- Job: close one face of an eight-sided drone tower and carry the battery door's two hinges. It must come off from outside for service.
- Datum: middle of the face's lower edge, at the floor's top, seen from outside; u to the right, z up.
- Space: 78.3 mm between the corners at the inner face; floor and lid are 588 mm apart.
- Corner strips behind both edges have M3 threads at u = ±32.5. Heights: 7, 22, 92, 329, 368 and 556 on both sides; 173 and 467 left; 183 and 457 right.
- The lid's frame has an M3 nut at u = 0, z = 577.
- Outside, a 1.5 mm corner strap laps the right edge from z = 168 to 188. The right-hand screw at z = 183 goes through it too.
- Panels and lid are bedded on sealing tape.
- The hinge leaves, 2 mm thick, lie outside. Their M3 screws come in at u = -24.4, z = 105, 133, 253 and 281, where nothing behind offers a thread.
- The door weighs about 0.25 kg and is opened at every battery change.
- Outdoors, light rain. 100 a year.

The face is flat and every load on it is small, so one full-height sheet does the job: 5052-H32, 1.5 mm, laser-cut and black anodised for outdoor use. It needs no joint within the face that could leak; the seams round its edges rely on the sealing tape.

I make it 78.1 mm wide, which leaves 0.1 mm to the corner on each side. The height is 587.6 mm, which leaves 0.2 mm to the floor and 0.2 mm to the lid. The full 588 mm would leave no play: a sheet cut only slightly long jams between them, and this one must come out and go back. Heights count from the floor's top, so the sheet begins at z = 0.2 and the holes match the threads behind them.

Seventeen 3.4 mm holes pass the M3 screws into the strips and the lid's frame. All are driven from outside, so the panel comes off without reaching into the tower. The corner strap on its right edge comes off first.

The hinge screws need threads of their own, and 1.5 mm of aluminium holds only three turns of M3. The four holes there are therefore 4.2 mm, for clinch nuts pressed in from behind. The nuts stay on the panel when the door is taken off.

The model, in build123d:

```python
"""Hinge panel, lying on its inner face: x is the brief's u, y is its z.

Heights in the constants are from the ground, 333 mm below y = 0, which is the floor's top.
"""

import math
from build123d import *

FLATS = 192
BASE_Z, TOP_Z = 331, 923
SKIN = 1.5
PLATE = 2
OUTER = FLATS / 2
INNER = OUTER - SKIN
CORNER = 22.5
SLANT = math.tan(math.radians(CORNER))
FACE_HALF = INNER * SLANT
SEAM = 0.1
END_PLAY = 0.2  # to the floor and to the lid, so that the panel comes out and goes back
PANEL_Z = (BASE_Z + PLATE, TOP_Z - PLATE)
SCREW_U = 32.5
FOOT_ROWS = [(340, 340), (355, 355)]  # heights of a row's left and right screw
STRAP_ROW = (506, 516)
BAY_ROWS = [(425, 425), STRAP_ROW]
UPPER_ROWS = [(662, 662), (701, 701), (800, 790), (889, 889)]
LID_SCREW_Z = 910
HINGE_Z = (452, 600)
HINGE_RISE = 4
HINGE_HOLE, HINGE_PITCH = 17, 28
HINGE_U = (OUTER + HINGE_RISE) * SLANT
CLEAR = {2: 2.4, 2.5: 2.9, 3: 3.4, 4: 4.5, 5: 5.5}
CLINCH_HOLE = 4.2


def holes(d, points):
    """Round holes in the sketch being built."""
    with Locations(*points):
        Circle(d / 2, mode=Mode.SUBTRACT)


def row_points(rows):
    return [(side * SCREW_U, z) for row in rows for side, z in zip((-1, 1), row)]


LID_POINT = [(0, LID_SCREW_Z)]
LOWER_POINTS = row_points(FOOT_ROWS + BAY_ROWS)
UPPER_POINTS = row_points(UPPER_ROWS) + LID_POINT
HINGE_HEIGHTS = [z + side * HINGE_PITCH / 2 for z in HINGE_Z for side in (-1, 1)]


def panel(span, screws, *others):
    with BuildPart() as part:
        with BuildSketch():
            with Locations((0, END_PLAY)):
                Rectangle(2 * (FACE_HALF - SEAM), span[1] - span[0] - 2 * END_PLAY, align=(Align.CENTER, Align.MIN))
            for d, points in ((CLEAR[3], screws), *others):
                holes(d, [(u, z - span[0]) for u, z in points])
        extrude(amount=SKIN)
    return part.part


result = panel(PANEL_Z, LOWER_POINTS + UPPER_POINTS, (CLINCH_HOLE, [(HINGE_HOLE - HINGE_U, z) for z in HINGE_HEIGHTS]))
```
